- The swivel of a toy car's trailing nose wheel. It must turn so easily that the wheel swings round by itself.
- Datum: the bottom of a blind hole in the plastic wheel fork, 1.44 mm across and 3.6 mm deep, in which the pin is fixed.
- Plastic bearing: from 4.1 to 16.6 mm up, with a bore of 1.70 mm at its foot that widens to 1.94 mm at the top. It is greased.
- A plastic boss, 1.8 mm across, rests on the pin's top end 18.0 mm up and brings down the nose's load: up to 0.26 N when driving, or 0.62 N at worst.
- Side forces act at the floor, 11.9 mm below the datum, and the wheel trails by 2 mm.
- The fork must not drop out when the toy is lifted.
- 50,000 a year.

Friction at the pin works against the 2 mm of trail. The bearing's reactions add up to (16 + 28.5) / 12.5 = 3.6 times the side force. On a pin of about 0.8 mm radius with greased friction of 0.1, they use up 0.3 mm of the trail. A thicker pin would use more, so the shank is 1.5 mm, in steel because it is so slender.

The weight rests on a domed head, which touches the boss near the axis and so adds little friction. The head is 2.7 mm across, wider than the bore, and keeps the fork from dropping out. Under it, a step of 1.7 mm, 1.8 mm long, fills the wider top of the bearing and limits the wobble.

Cold heading forms head and step from wire. The tip is chamfered and knurled, and is 0.06 mm larger than its hole. The whole pin is 18.0 mm long.

CAD program (FreeCAD, mm):

```python
"""Caster pin. Its tip is knurled where it stands in the fork.

Heights are from the floor: the brief's datum, the bottom of the fork's hole, is at z = 11.9.
"""

import math

import FreeCAD as App
import Part
from FreeCAD import Vector

PIN_D = 1.5
PIN_HEAD_D = 2.7
PIN_HEAD_H = 0.9
PIN_FOOT = 11.9
PIN_FLOAT = 0.5
PIN_TOP_D, PIN_TOP_L = 1.7, 1.8  # a step under the head takes up the bearing's draft
BEARING_TOP = 28.5
PIN_NECK = BEARING_TOP + PIN_FLOAT


def pin_profile():
    """Radius and z of the caster pin, from its tip to the crown of its head."""
    shank, step, rim, dome = PIN_D / 2, PIN_TOP_D / 2, PIN_HEAD_D / 2, PIN_HEAD_H / 2
    ball = (rim ** 2 + dome ** 2) / (2 * dome)
    crown = [(r, PIN_NECK + PIN_HEAD_H - ball + math.sqrt(ball ** 2 - r ** 2)) for r in (rim * k / 6 for k in range(6, -1, -1))]
    return [(0, PIN_FOOT), (shank - 0.2, PIN_FOOT), (shank, PIN_FOOT + 0.3), (shank, PIN_NECK - PIN_TOP_L - 0.3), (step, PIN_NECK - PIN_TOP_L),
            (step, PIN_NECK - 0.2), (step + 0.2, PIN_NECK), (rim, PIN_NECK), *crown]


profile = [Vector(r, 0, z) for r, z in pin_profile()]
outline = Part.makePolygon([profile[-1], *profile[:-6]])
crown = Part.Arc(profile[-7], profile[-4], profile[-1]).toShape()
pin = Part.Face(Part.Wire(outline.Edges + [crown])).revolve(Vector(0, 0, 0), Vector(0, 0, 1), 360)

result = pin
Part.show(result)
```
